We need the trough of a vibrating hopper that refills a picking tray; 200 a year. It holds at least 4 litres and 3 kg of small parts behind a gate, and lets them creep forward off an open front lip.

Datum: the front pair of fixings, at floor height. Two cross bars, 168 mm long, lie under the floor with M5 threads at x ±76, at 0 and 118 mm to the rear. The gate is a 171 mm wide plate, 162 mm in front; a bar behind it spans the trough and is joined to its walls. The tray's catching flare lies below, from 227 to 267 mm in front, and the lip must end above it. A balancing weight stands 160 mm behind the datum, and weight and trough swing up to 1.25 mm against each other.

The trough shakes 0.8 mm each way at 48 Hz. Parts must not snag, stain or find a gap. Hirers refill it by hand from above.

Parts slide over this surface all day, so it is bare 304 sheet: no coating to wear off into the product. At 1.5 mm it is laser-cut and folded on three sides, and the two rear corners are TIG welded, which shuts the gaps.

It is 176 mm wide outside and 90 high. Between gate and rear wall that gives 173 × 313 × 89 mm, or 4.8 litres to the brim. The rear wall ends 153 mm behind the datum, 7 mm short of the weight.

The front lip lies 250 mm ahead, over the flare. The walls stay full height up to the gate, where they stiffen the long overhang. In front of it they step down to less than half, then slope to about 10 mm at the lip, enough to guide a trickle of parts and leave the gate open to the hand. Free corners are rounded by 3 mm.

Four 5.5 mm holes stand close to the walls, so the shaking force enters where the trough is stiff, not in mid-floor.

The model, in CadQuery:

```python
"""Trough. It is drawn in the machine's place: y runs to the rear, the front pair of fixings is at y = 662, and the floor's underside at z = 152.5."""

import cadquery as cq


def pairs(x, *ys):
    """Places left and right of the middle."""
    return [(side * x, y) for y in ys for side in (-1, 1)]


CLEAR = {2.5: 2.9, 3: 3.4, 4: 4.5, 5: 5.5, 6: 6.6}  # ISO 273 medium clearance holes
SHEET = 1.5
SEAM = 0.2
TROUGH_W, TROUGH_Z, TROUGH_LIP, TROUGH_END, TROUGH_TOP = 176, 152.5, 412, 815, 243
GATE_Y = 500
TROUGH_SIDE = [(TROUGH_LIP, 163), (455, 165), (GATE_Y - 4, 190), (GATE_Y - 4, TROUGH_TOP)]
BEARERS_Y = (662, 780)
TROUGH_SCREW_X = 76
TROUGH_SCREWS = pairs(TROUGH_SCREW_X, *BEARERS_Y)


def block(x0, x1, y0, y1, z0, z1):
    return cq.Workplane("XY", origin=(x0, y0, z0)).box(x1 - x0, y1 - y0, z1 - z0, centered=False)


def make_trough():
    h, bend, floor = TROUGH_W / 2, 2 * SHEET, TROUGH_Z + SHEET

    # Floor and side walls, bent from one sheet
    inside = (
        block(-h + SHEET, h - SHEET, TROUGH_LIP, TROUGH_END - bend, floor, TROUGH_TOP)
        .edges("|Y and <Z")
        .fillet(SHEET)
    )
    trough = (
        block(-h, h, TROUGH_LIP, TROUGH_END - bend, TROUGH_Z, TROUGH_TOP)
        .edges("|Y and <Z")
        .fillet(bend)
        .cut(inside)
    )

    # Low sides at the lip, with blunt free corners
    side_cut = (
        cq.Workplane("YZ", origin=(-h, 0, 0))
        .polyline([*TROUGH_SIDE, (TROUGH_LIP, TROUGH_TOP)])
        .close()
        .extrude(TROUGH_W)
    )
    corners = [
        cq.selectors.BoxSelector((-h - 1, y - 1, z - 1), (h + 1, y + 1, z + 1))
        for y, z in (TROUGH_SIDE[0], TROUGH_SIDE[-1])
    ]
    trough = trough.cut(side_cut).edges("|X").edges(corners[0] + corners[1]).fillet(3)

    # Rear wall
    rear_inside = (
        block(bend - h, h - bend, TROUGH_END - 2 * bend, TROUGH_END - SHEET, floor, TROUGH_TOP)
        .edges("|X and >Y and <Z")
        .fillet(SHEET)
    )
    rear = (
        block(bend - h, h - bend, TROUGH_END - 2 * bend, TROUGH_END, TROUGH_Z, TROUGH_TOP)
        .edges("|X and >Y and <Z")
        .fillet(bend)
        .cut(rear_inside)
    )
    trough = trough.union(rear)

    # The walls meet edge to edge at the two rear corners, which are TIG welded shut.
    z = TROUGH_Z + bend + SEAM
    for edge in (
        block(h - SHEET, h, TROUGH_END - bend, TROUGH_END - SHEET - SEAM, z, TROUGH_TOP),
        block(h - bend, h - SHEET - SEAM, TROUGH_END - SHEET, TROUGH_END, z, TROUGH_TOP),
    ):
        trough = trough.union(edge).union(edge.mirror("YZ"))

    screws = (
        cq.Workplane("XY", origin=(0, 0, floor))
        .pushPoints(TROUGH_SCREWS)
        .circle(CLEAR[5] / 2)
        .extrude(-SHEET)
    )
    return trough.cut(screws)


result = make_trough()
```
